Each support leg of a pallet stacker ends in two small load rollers, one behind the other. A pair of plates, one on each side of the rollers, lets them tilt so that both stay on the floor. Design the plate. The datum is the tilt pivot, 46 mm above the floor.

- Pivot pin: 20 mm, running fit.
- Roller axles: 16 mm ends, pressed in, 50 mm each way from the pivot and 8 mm below it.
- Rollers: 76 mm diameter; they must reach past the plate at both ends.
- Sideways room: from 39 mm (roller spacers) to 50 mm (leg cheeks) from the rollers' mid-plane.
- Above: the fork, 36 mm over the pivot.
- Ground clearance: at least 15 mm at 3° of tilt.
- Load: 3.8 kN at the pivot, shared by the two axles.
- Dirty concrete floors; 600 plates a year.

Everything lies in one plane, so a flat laser-cut plate does the job. Of the 11 mm between spacers and cheek it takes 10 mm and leaves 1 mm to turn freely. The laser alone is too coarse for the press and running fits: it cuts the three holes 1 mm small, and they are then bored and reamed to 20 H7 for the pivot and 16 H7 for the axles.

The critical section is at the pivot hole. Each axle carries 1.9 kN at 50 mm, a moment of 95 N m. The plate is 42 mm high there, with 16 mm of steel below the hole and 6 mm above, and the stress is about 53 MPa. S355 leaves plenty for kerbs and floor joints.

More height below the pivot would cost ground clearance; above it 20 mm stay free under the fork, but the stress does not call for them. The lower edge is 26 mm below the pivot, so it stands 20 mm above the floor when level and about 17 mm at 3° of tilt. The ends stop at 70 mm, while the rollers reach 88 mm and meet an obstacle first. All four corners are well rounded.

The plate is symmetrical front to back, so one piece serves every position. Zinc plating protects it from floor dirt and damp.

The model, in build123d:

```python
"""Rocker plate."""

from build123d import *

X, Y, Z = Vector(1, 0, 0), Vector(0, 1, 0), Vector(0, 0, 1)
SIDES = (1, -1)
LOAD_D = 76
TANDEM = 50
PIVOT_Z = 46
ROCKER_T = 10
CUT = Mode.SUBTRACT


def at(point, way=Z):
    return Plane(point, z_dir=way).location


def across(axis, level):
    """The sketch plane square to an axis: its u and v are y and z, x and z, or x and y."""
    return {"x": Plane.YZ.offset(level), "y": Plane.XZ.offset(-level), "z": Plane.XY.offset(level)}[axis]


def outline(points, plane=Plane.XY):
    """A polygon; a third number rounds that corner."""
    with BuildSketch(plane) as sketch:
        Polygon(*[p[:2] for p in points], align=None)
        for u, v, *radius in points:
            if radius and radius[0]:
                fillet(vertices().sort_by_distance((u, v, 0))[0], radius[0])
    return sketch.sketch


def slab(points, axis, low, high, mode=Mode.ADD):
    extrude(outline(points, across(axis, low)), high - low, dir={"x": X, "y": Y, "z": Z}[axis], mode=mode)


def bosses(d, starts, way, length, mode=Mode.ADD):
    with Locations(*[at(p, way) for p in starts]):
        Cylinder(d / 2, length, align=(Align.CENTER, Align.CENTER, Align.MIN), mode=mode)


def holes(d, starts, way, depth):
    bosses(d, starts, way, depth, CUT)


with BuildPart() as part:
    slab([(TANDEM + 20, -26, 15), (TANDEM + 20, 16, 20), (-TANDEM - 20, 16, 20), (-TANDEM - 20, -26, 15)], "x", -ROCKER_T / 2, ROCKER_T / 2)
    holes(20, [(-ROCKER_T / 2, 0, 0)], X, ROCKER_T)
    holes(16, [(-ROCKER_T / 2, s * TANDEM, LOAD_D / 2 - PIVOT_Z) for s in SIDES], X, ROCKER_T)

result = part.part
```
